- Turns a load switch by hand and shows its position: upright is off, 60° clockwise is on.
- Sizes run from the panel's front face and the shaft axis.
- Shaft: 7 mm square steel, corners 0.5 mm, flats level and upright at off. It ends 27.5 mm out on a 1 mm panel and 23.5 mm out on a 5 mm panel.
- Behind the handle lies a clear window, its face 9.8 mm out, with a 14 mm hole that must be covered. The legend under it must stay readable.
- Room: 40 mm out from the panel, 36 mm from the axis.
- Torque: up to 1.3 Nm in switching; a 4 Nm twist against the end stops.
- The shaft has no earth, so fingers must not reach any metal.
- It must come off and go back from the front with a hand tool, for legend changes.
- 3 million on-off cycles, −25 to +55 °C, 30,000 a year.

Glass-filled PA6 insulates the hand from the shaft and is stiffer than plain nylon. I injection-mould the handle, cored from behind.

The grip is 53 mm long and stands 34.5 mm out. One end is a point 20.6 mm from the axis and the other a tail 32.4 mm from it, so the position reads at a glance. A 35 mm skirt covers the window's hole.

The socket narrows from 7.65 to 7.15 mm and takes 12.8 mm of shaft on the thickest panel. A 4 Nm twist puts about 4,000 / (4 × 3) = 330 N on each corner; a test must prove the socket.

An M4 set screw in a trapped steel nut presses on a shaft flat and takes up the play. It sits 19 mm out, still 4.5 mm inside the shaft's end on a 5 mm panel. The key reaches it through the tail, where it lies about 3 mm deep, away from fingers.

Four small pads keep the skirt from rubbing on the window.

CAD program (FreeCAD, mm):

```python
"""Handle."""

import math

import FreeCAD as App
import Part
from FreeCAD import Vector

DRAFT = 0.75
WALL = 2
SKIRT_D, SKIRT_Z, SKIRT_TOP, HANDLE_TOP = 35, 10.7, 14.6, 34.5
POINTER, GRIP_Z, SHOULDER, TAIL, TAIL_Z = 20.6, 12, 14, -32.4, 13.6
GRIP = [(SKIRT_Z, 21.5, -32.7, 5.3, 7.9, 4.9), (HANDLE_TOP, 16.4, -30.2, 4, 6, 4)]
SET_Z, SET_NUT_Y, SOCKET_TOP, PAD_PITCH, PAD_H = 19, -8.8, 30, 11.2, 0.7
SHAFT = 7
SQUARE = 7.15
NUT_H = 3.2


def outline(corners, z, inset=0):
    """A closed wire at height z round convex corners (x, y, radius), moved in by inset."""
    points = [Vector(x, y, z) for x, y, _ in corners]
    ends, arcs = [], []
    for i, (_, _, radius) in enumerate(corners):
        back = (points[i - 1] - points[i]).normalize()
        ahead = (points[(i + 1) % len(points)] - points[i]).normalize()
        inward = (back + ahead).normalize()
        half = back.getAngle(ahead) / 2
        corner = points[i] + inward * (inset / math.sin(half))
        if radius:
            r = radius - inset
            start = corner + back * (r / math.tan(half))
            end = corner + ahead * (r / math.tan(half))
            middle = corner + inward * (r / math.sin(half) - r)
            arcs.append(Part.Arc(start, middle, end).toShape())
            ends.append((start, end))
        else:
            arcs.append(None)
            ends.append((corner, corner))
    edges = []
    for i, arc in enumerate(arcs):
        if arc:
            edges.append(arc)
        edges.append(Part.makeLine(ends[i][1], ends[(i + 1) % len(ends)][0]))
    return Part.Wire(edges)


def rectangle(width, length, y=0):
    """Sharp corners of a rectangle centred on (0, y)."""
    w, h = width / 2, length / 2
    return [(-w, y - h, 0), (w, y - h, 0), (w, y + h, 0), (-w, y + h, 0)]


def tapered(corners, top, taper):
    """A solid from the skirt's underside to top, narrowing by taper degrees."""
    inset = (top - SKIRT_Z) * math.tan(math.radians(taper))
    return Part.makeLoft([outline(corners, SKIRT_Z), outline(corners, top, inset)], True, True)


def handle_side():
    """The grip's underside from pointer to tail, as (y, z)."""
    return [(POINTER + 1, GRIP_Z), (-SKIRT_D / 2 - 1, GRIP_Z), (TAIL, TAIL_Z), (TAIL - 1, TAIL_Z)]


def key_way():
    """The way of set screw and key from the tail to the socket"""
    length = 50
    return Part.makeCone(
        2.1,
        2.1 + length * math.tan(math.radians(DRAFT)),
        length,
        Vector(0, -(SHAFT / 2 - 0.5), SET_Z),
        Vector(0, -1, 0),
    )


sections = []
for z, tip, tail, a, b, c in GRIP:
    sections.append(outline([
        (0, tip, 0.8),
        (-a, SHOULDER, 2),
        (-b, 0, 50),
        (-c, tail, 0.8),
        (c, tail, 0.8),
        (b, 0, 50),
        (a, SHOULDER, 2),
    ], z))
grip = Part.makeLoft(sections, True, True)

side = handle_side() + [(TAIL - 1, HANDLE_TOP), (-29, HANDLE_TOP), (SHOULDER, 32.4), (POINTER + 1, 30)]
profile = Part.makePolygon([Vector(-SKIRT_D, y, z) for y, z in side + side[:1]])
grip = grip.common(Part.Face(profile).extrude(Vector(2 * SKIRT_D, 0, 0)))
grip = grip.makeFillet(0.6, [e for e in grip.Edges if e.BoundBox.ZMin > SOCKET_TOP])

skirt_h = SKIRT_TOP - SKIRT_Z
skirt = Part.makeCone(
    SKIRT_D / 2, SKIRT_D / 2 - skirt_h * math.tan(math.radians(2)), skirt_h, Vector(0, 0, SKIRT_Z)
)
skirt = skirt.makeFillet(1, [e for e in skirt.Edges if e.BoundBox.ZMin > SKIRT_TOP - 0.1])

# pads keep the skirt off the window
pads = [
    Part.makeCylinder(0.8, PAD_H, Vector(x, y, SKIRT_Z - PAD_H))
    for x in (-PAD_PITCH / 2, PAD_PITCH / 2)
    for y in (-PAD_PITCH / 2, PAD_PITCH / 2)
]
handle = grip.multiFuse([skirt] + pads).removeSplitter()

# socket, nut slot and coring
nut_y = SET_NUT_Y + NUT_H / 2 + 0.12
handle = handle.cut(tapered(rectangle(SQUARE + 0.5, SQUARE + 0.5), SOCKET_TOP, DRAFT))
handle = handle.cut(tapered(rectangle(4, NUT_H + 0.5, nut_y), SOCKET_TOP, DRAFT))
handle = handle.cut(tapered(rectangle(7.45, NUT_H + 0.5, nut_y), SET_Z + 3, DRAFT))
for core in (
    [(-4.7, 5.5), (4.7, 5.5), (2.8, 14.8), (-2.8, 14.8)],
    [(4.7, -10.9), (-4.7, -10.9), (-3, -30), (3, -30)],
):
    handle = handle.cut(tapered([(x, y, 1.6) for x, y in core], SOCKET_TOP + 0.5, 3))

hollow_h = skirt_h - WALL
hollow = Part.makeCylinder(SKIRT_D / 2 - WALL, hollow_h, Vector(0, 0, SKIRT_Z))
hollow = hollow.cut(Part.makeBox(13, SKIRT_D, hollow_h, Vector(-13 / 2, -SKIRT_D / 2, SKIRT_Z)))
handle = handle.cut(hollow)
handle = handle.cut(key_way())

result = handle.removeSplitter()
Part.show(result)
```
